Power button in the back of a desk toy, pressed by a fingertip.
- Datum: outer face of the rear cover, on the button's axis; z points out of the toy, mm.
- The cover guides it in a Ø7.3 hole from z 0 to -2.7.
- Behind it, a tactile switch on a circuit board: stem Ø2.0 with its top at z -5.2, 0.25 of travel, 1.6 N. The switch's case, 5.1 square, tops out at z -6.0.
- Tolerances must never hold the switch pressed.
- It goes in from inside the cover, and mustn't come out through the hole or fall out of place once the cover is on.
- It must bear a push of 30 N.
- 30,000 a year, indoors.

If the cap touched the stem at rest, a small error in the cover or the board could keep the switch on. So its pin ends at z -4.85, 0.35 mm clear. Pressing takes 0.35 + 0.25 = 0.6 mm in all, and the switch's dome pushes the cap back by 0.25 mm; the rest is free play.

The cap is Ø7, which leaves 0.15 mm a side in the hole, and stands 0.4 mm proud so that a finger finds it. A flange, Ø9.4 and 1.1 thick, lies behind the guide and keeps the cap in. Fully pressed, the flange is still 1.6 mm from the switch's case.

The central pin is Ø2, like the stem, and thins slightly toward its tip. There 30 N gives 30 / 2.9 = 10 MPa, little for ABS. The space round the pin is hollow, with a 1.1 mm wall and crown, so the cap sinks less than a solid one. But the pin is 2 / 1.1 = 1.8 times as thick as the crown, and a slight sink is likely in the middle of the visible face. To avoid it, make the pin a cross of two ribs, 2 mm wide and 0.7 thick at the crown; at its drafted tip 30 N then gives 30 / 2.0 = 15 MPa, still little for ABS.

It is injection moulded with a straight pull, parted under the flange.

CAD program (FreeCAD, mm):

```python
"""Button cap. It floats clear of the switch's stem, so that no tolerance can hold that pressed. Origin: the rear cover's outer face; z points out."""

import math

import FreeCAD as App
import Part
from FreeCAD import Vector

DRAFT = 0.5
EDGE_R = 0.4
BODY_D = 56
REAR = BODY_D / 2
COVER_T = 1.7
USB_H = 7.0
BUTTON_D, BUTTON_PROUD, BUTTON_COLLAR, BUTTON_GAP = 7, 0.4, 1.0, 0.35
BUTTON_FLANGE_D, BUTTON_WALL, BUTTON_PIN_D = 9.4, 1.1, 2.0
TACT_H = 2.0
MAIN_Y = REAR - 0.2 - USB_H  # its component face
UP = Vector(0, 0, 1)
DOWN = Vector(0, 0, -1)


def drafted(d, z, height, direction, taper):
    end_r = d / 2 - height * math.tan(math.radians(taper))
    return Part.makeCone(d / 2, end_r, height, Vector(0, 0, z), direction)


flange_z, pin_z = -COVER_T - BUTTON_COLLAR, MAIN_Y + TACT_H + BUTTON_GAP - REAR
crown_z = BUTTON_PROUD - BUTTON_WALL

cap = drafted(BUTTON_D, flange_z, BUTTON_PROUD - flange_z, UP, DRAFT)
cap = cap.makeFillet(EDGE_R, [e for e in cap.Edges if abs(e.CenterOfMass.z - BUTTON_PROUD) < 1e-4])
cap = cap.fuse(Part.makeCylinder(BUTTON_FLANGE_D / 2, BUTTON_WALL, Vector(0, 0, flange_z), DOWN))
cap = cap.cut(drafted(BUTTON_D - 2 * BUTTON_WALL, crown_z, crown_z - flange_z + BUTTON_WALL, DOWN, -DRAFT))
cap = cap.fuse(drafted(BUTTON_PIN_D, crown_z, crown_z - pin_z, DOWN, DRAFT))

result = cap.removeSplitter()
Part.show(result)
```
